We need a housing for the outer end of a wheel axle and its 3:1 gear pair. Datum: axle centre, on the face against the suspension arm; x along the robot, y up, z out to the wheel.

- Arm: covers y 85.5 to 105.5; at y 95.5 it has M8 clearance holes at x ±13 and 6 mm dowel holes at x ±25.
- Bearing: 35 × 10, z −17 to −7; a 30 × 5 lip seal sits outside it.
- Gear: 62 across, z −32.5 to −19.5.
- Pinion: 22 across, at (34.6, 20); its screw reaches z −15.3.
- Cover: closes at z −34, carries the second bearing and must stay in line.
- Wheel: starts at z +4. Floor: y −62.5; stay 20 above it.

Loads with shock: 900 N upwards at z +20, 300 N sideways at the floor, 240 N traction. It holds grease. 100 a year.

Bearing, seal and dowels must agree closely, so I mill the case from 6061-T6 and cut every seat from the open side in one set-up. At 100 a year a casting would still need this machining.

The body is 34 deep. The gear room is 66 across, 2 clear of the teeth, with a 5 wall below. The pinion room is 4 deeper, to clear the screw. A 1.5 lip retains the seal.

A pad 64 wide and 20 thick rises to the arm. The upward load gives 900 × 30 = 27 N m and the side load 300 × 148 = 44 N m, together 17 MPa at the arm's lower edge. Traction turns the unit with 240 × 158 = 38 N m. Two 6 mm dowels, 50 apart, take that as 760 N each. Half the upward load adds 450 N, so the worse dowel carries 1.2 kN, or 43 MPa in shear, which it holds easily. Two M8 threads clamp.

Four M5 threads and two 4 mm dowels hold the cover in line. The lowest point is 24.5 above the floor.

CAD program (build123d, mm):

```python
"""Gear case."""

import math
from functools import cache
from build123d import *

WHEEL_R = 62.5
CASTOR_H = 148
ARM_H = 20
PIVOT_Z = CASTOR_H + ARM_H / 2
MODULE = 1
PINION_TEETH = 20
GEAR_TEETH = 60
GEAR_CENTRES, MOTOR_ANGLE = MODULE * (PINION_TEETH + GEAR_TEETH) / 2, 30  # degrees above x; so placed, the brakes on the left and right wheels' motors stay 5 apart when the two suspension arms swing opposite ways
MOTOR_AT = (GEAR_CENTRES * math.cos(math.radians(MOTOR_ANGLE)), GEAR_CENTRES * math.sin(math.radians(MOTOR_ANGLE)))
CASE_BODY = (-48, -24, 66, 68)
CASE_BULGE = 38
CASE_T = 34
CASE_PAD_W, CASE_PAD_T, CASE_BOLT_X = 64, 20, (-13, 13)  # the arm has a rubber buffer's thread between the two bolts
CASE_DOWEL_X = (-25, 25)
CASE_DOWEL_D = 6
CASE_BOLT_Y = PIVOT_Z - WHEEL_R
LID_SCREWS, LID_DOWELS = [(-40, -16), (-40, 60), (58, -16), (58, 60)], [(-40, 40), (44, -16)]
DOWEL_D = 4
DOWEL_DEEP = 8
SEAT_LEAD = 0.5
GEAR_ROOM_D, GEAR_ROOM_Z, PINION_ROOM_D, PINION_ROOM_Z = 66, -17, 27, -13
BEARING_D = 35
BEARING_W = 10
OUTER_BEARING_Z = -17
SEAL_D = 30
SEAL_W = 5
SEAL_Z = -6.5
AXLE_HOLE = 22
TAP_DRILL = {3: 2.5, 4: 3.3, 5: 4.2, 6: 5, 8: 6.8, 12: 10.2}
LID_THREAD = (5, 13, 17)
X = Vector(1, 0, 0)
Z = Vector(0, 0, 1)
BOTTOM = (Align.CENTER, Align.CENTER, Align.MIN)
TOP = (Align.CENTER, Align.CENTER, Align.MAX)


def outline(points):
    """A face through corners (x, y) or (x, y, radius)."""
    with BuildSketch() as sketch:
        Polygon(*[p[:2] for p in points], align=None)
        for x, y, *radius in points:
            if radius:
                fillet(sketch.vertices().sort_by_distance((x, y, 0))[0], radius[0])
    face = sketch.sketch.face()
    return face if face.normal_at().Z > 0 else -face


def span(x0, y0, x1, y1, *radius):
    return outline([(x0, y0, *radius), (x1, y0, *radius), (x1, y1, *radius), (x0, y1, *radius)])


def holes(plane, points, d, depth):
    """Round holes from the plane down into the piece being built."""
    with Locations(*[plane.location * Pos(*p) for p in points]):
        Cylinder(d / 2, depth, align=TOP, mode=Mode.SUBTRACT)


def blind(plane, points, d, depth, drill, drilled):
    """Blind holes: d as far as the thread or the reamer goes, then the drill with its point."""
    tip = drill / 2 / math.tan(math.radians(59))
    shape = [(0, 0), (d / 2, 0), (d / 2, -depth), *([(drill / 2, -depth), (drill / 2, -drilled)] if drilled > depth else []), (0, -drilled - tip)]
    for point in points:
        place = plane.location * Pos(*point)
        add(place * Solid.revolve(Plane.XZ * outline(shape), 360, Axis.Z), mode=Mode.SUBTRACT)


def threaded(plane, points, size, depth, drilled):
    blind(plane, points, size, depth, TAP_DRILL[size], drilled)


def facing(point, normal, x):
    return Plane(origin=point, z_dir=normal, x_dir=x)


def level(z):
    return Plane.XY.offset(z)


def underside(z):
    """Holes on this plane go up; their y is mirrored."""
    return facing((0, 0, z), -Z, X)


def case_outline(pad):
    with BuildSketch() as sketch:
        add(span(*CASE_BODY, 8))
        Circle(CASE_BULGE)
        if pad:
            add(span(-CASE_PAD_W / 2, 0, CASE_PAD_W / 2, CASE_BOLT_Y + ARM_H / 2, 6))
        fillet([v for v in sketch.vertices() if abs(v.X) < CASE_BULGE - 1 and min(abs(v.Y - CASE_BODY[1]), abs(v.Y - CASE_BODY[3])) < 0.01], 7)
    return sketch.sketch.face()


@cache
def make_gear_case():
    inside = underside(-CASE_T)
    flip = lambda points: [(x, -y) for x, y in points]
    with BuildPart() as case:
        extrude(case_outline(True), -CASE_PAD_T)
        extrude(case_outline(False), -CASE_T)
        holes(inside, [(0, 0)], GEAR_ROOM_D, CASE_T + GEAR_ROOM_Z)
        holes(inside, flip([MOTOR_AT]), PINION_ROOM_D, CASE_T + PINION_ROOM_Z)
        holes(inside, [(0, 0)], BEARING_D, CASE_T + OUTER_BEARING_Z + BEARING_W)
        holes(inside, [(0, 0)], SEAL_D, CASE_T + SEAL_Z + SEAL_W)
        holes(inside, [(0, 0)], AXLE_HOLE, CASE_T)
        with Locations((0, 0, GEAR_ROOM_Z)):
            Cone(BEARING_D / 2 + SEAT_LEAD, BEARING_D / 2, SEAT_LEAD, align=BOTTOM, mode=Mode.SUBTRACT)
        threaded(inside, flip(LID_SCREWS), *LID_THREAD)
        blind(inside, flip(LID_DOWELS), DOWEL_D, DOWEL_DEEP, DOWEL_D - 0.2, DOWEL_DEEP + 2)
        holes(level(0), [(x, CASE_BOLT_Y) for x in CASE_BOLT_X], 8, CASE_PAD_T)
        holes(level(0), [(x, CASE_BOLT_Y) for x in CASE_DOWEL_X], CASE_DOWEL_D, CASE_PAD_T)
    return case.part


result = make_gear_case()
```
